This is the last wheel of a robot servo: it drives the output disc and turns the position sensor. Heights run from the sensor's face. The sensor's 3 mm shaft, with a flat 1 mm off its axis, rises to 7 mm and must follow without play. A bearing bore of 6.12 mm ends at 4 mm in a collar 9 mm across. The driving pinion (module 0.8, 9 teeth, 25°, shift +0.26) is 12.8 mm away and spans 8.8 to 14.4. A bush with a 13.4 mm flange begins at 13.7; the housing is 20.1 mm wide, with its roof at 14.5. Above 13.6 the disc's socket has six grooves, 6.86 mm across, one of them wider, and a 2.6 × 8 mm tapping screw enters from 18.8. Stall torque is 1.5 N m, and 30,000 are needed a year.

One moulding in PA6-GF30 combines wheel, bearing journal and splined stub, so no joint between them can slip. The distance gives 2 × 12.8 / 0.8 − 9 = 23 teeth. At 1.5 N m they carry 1.5 / 0.0092 = 163 N, so the face is 5.3 mm wide and the roots are fully rounded.

The stub is the weakest section of the shaft: 5.4 mm at the spline roots round the screw, with about 50 MPa of shear at stall. One spline is 2.1 mm wide and the others 1.5, so the disc goes on one way only.

Below, a 6 mm journal runs in the collar. It stops 0.6 mm above the sensor, which leaves room for the mould's gate on its end. Inside, three tapered crush ribs grip the sensor's shaft and take up all play. A ring 1.6 mm deep is cored out between rim and hub to keep the section even, and a recess on top clears the bush's flange.

CAD program (CadQuery, mm):

```python
"""Output gear."""

from math import acos, atan2, cos, pi, radians, sin, sqrt, tan
import cadquery as cq

DRAFT, LEAD_IN = 0.6, 0.3  # degrees on moulded walls, and the chamfer at bores and shaft ends
GATE_ROOM = 0.6
MODULE, PINION, WHEEL = 0.8, 9, 23  # of the last stage
LAYER = 9, 14.3  # faces of its wheel
SHIFT, ADDENDUM, DEDENDUM, ROOT_ROUND, BACKLASH, PRESSURE_ANGLE, END_PLAY = 0.26, 0.92, 1.2, 0.45, 0.06, 25, 0.1
CENTRES = MODULE * (PINION + WHEEL) / 2
PIN_A_X = -1.5
PIN_A = PIN_A_X, -sqrt(CENTRES ** 2 - PIN_A_X ** 2)
SHAFT_D = 6
HUB_Z = 13.6
SHAFT_TOP = 17.7
COLLAR_Z = 4
BUSH_FLANGE_D = 13.4
SPLINE_ROOT_D, SPLINE_TIP_D, SPLINE_WIDTHS = 5.4, 6.8, [2.1] + [1.5] * 5
POT_SHAFT_D = 3
POT_FLAT = 1


def level(z):
    return cq.Workplane("XY", origin=(0, 0, z))


def teeth(plane):
    """Involute teeth with fully rounded roots, about the origin: a gap of the wheel faces the pinion."""
    first = atan2(PIN_A[1], PIN_A[0]) + pi / WHEEL
    pitch_r, alpha = MODULE * WHEEL / 2, radians(PRESSURE_ANGLE)
    base_r = pitch_r * cos(alpha)
    root_r, tip_r = pitch_r - MODULE * (SHIFT + DEDENDUM), pitch_r + MODULE * (ADDENDUM - SHIFT)
    low_r = max(base_r, root_r + ROOT_ROUND * MODULE)
    mid_r = (low_r + tip_r) / 2

    def involute(r):
        a = acos(min(base_r / r, 1))
        return tan(a) - a

    def half(r):
        width = MODULE * (pi / 2 - 2 * SHIFT * tan(alpha)) - BACKLASH / 2
        return width / (2 * pitch_r) + involute(pitch_r) - involute(r)

    def at(r, side, k):
        angle = first + 2 * pi * k / WHEEL + side * half(r)
        return r * cos(angle), r * sin(angle)

    outline = plane.moveTo(*at(low_r, -1, 0))
    for k in range(WHEEL):
        outline = (
            outline.threePointArc(at(mid_r, -1, k), at(tip_r, -1, k))
            .threePointArc(at(tip_r, 0, k), at(tip_r, 1, k))
            .threePointArc(at(mid_r, 1, k), at(low_r, 1, k))
            .threePointArc(at(root_r, 0, k + 0.5), at(low_r, -1, k + 1))
        )
    return outline.close()


def pot_shaft(play, z, height, draft):
    """The potentiometer's flatted shaft, true to size at z and narrowing upwards by the draft."""
    y0, y1 = -2, POT_FLAT + play / 2
    flat = level(z).center(0, (y0 + y1) / 2).rect(4, y1 - y0).extrude(height, taper=draft)
    return level(z).circle((POT_SHAFT_D + play) / 2).extrude(height, taper=draft).intersect(flat)


def horn_shaft():
    """Six splines; the wide one lets the horn go on one way only."""
    height = SHAFT_TOP - HUB_Z
    shaft = level(HUB_Z).circle(SPLINE_ROOT_D / 2).extrude(height)
    for k, w in enumerate(SPLINE_WIDTHS):
        spline = level(HUB_Z).box(SPLINE_TIP_D, w, height, centered=(False, True, False))
        shaft = shaft.union(spline.rotate((0, 0, 0), (0, 0, 1), 90 + 60 * k))
    tips = level(HUB_Z).circle(SPLINE_TIP_D / 2).extrude(height).edges(">Z").chamfer(0.5)
    return shaft.intersect(tips)


(z0, z1), foot, socket_top, rib_d = LAYER, GATE_ROOM, 8.5, 0.6  # the gate on the journal's end clears the potentiometer
collar = COLLAR_Z + END_PLAY

gear = teeth(level(z0)).extrude(z1 - z0)
gear = gear.cut(level(z0).circle(12.4 / 2).extrude(1.6))  # cored between rim and hub
gear = gear.union(level(z0 + 1.6).circle(7.6 / 2).extrude(collar - z0 - 1.6, taper=DRAFT))

journal = level(collar).circle(SHAFT_D / 2).extrude(foot - collar, taper=DRAFT).edges("<Z").chamfer(LEAD_IN)
gear = gear.union(journal)

gear = gear.cut(level(HUB_Z).circle((BUSH_FLANGE_D + 0.4) / 2).extrude(z1 - HUB_Z))
gear = gear.union(horn_shaft())

gear = gear.cut(pot_shaft(0.3, foot, socket_top - foot, DRAFT))
gear = gear.cut(pot_shaft(0.3 + 2 * LEAD_IN, foot, LEAD_IN + 0.1, 45))

reach = rib_d / 2 - 0.065  # three crush ribs take all play off the potentiometer's shaft
for x, y in [(-0.65, POT_FLAT + reach), (0.65, POT_FLAT + reach), (0, -POT_SHAFT_D / 2 - reach)]:
    rib = level(socket_top).center(x, y).circle(rib_d / 2).extrude(foot + 0.8 - socket_top, taper=DRAFT)
    gear = gear.union(rib)

gear = gear.cut(level(10).circle(2.1 / 2).extrude(SHAFT_TOP - 10))

result = gear
```
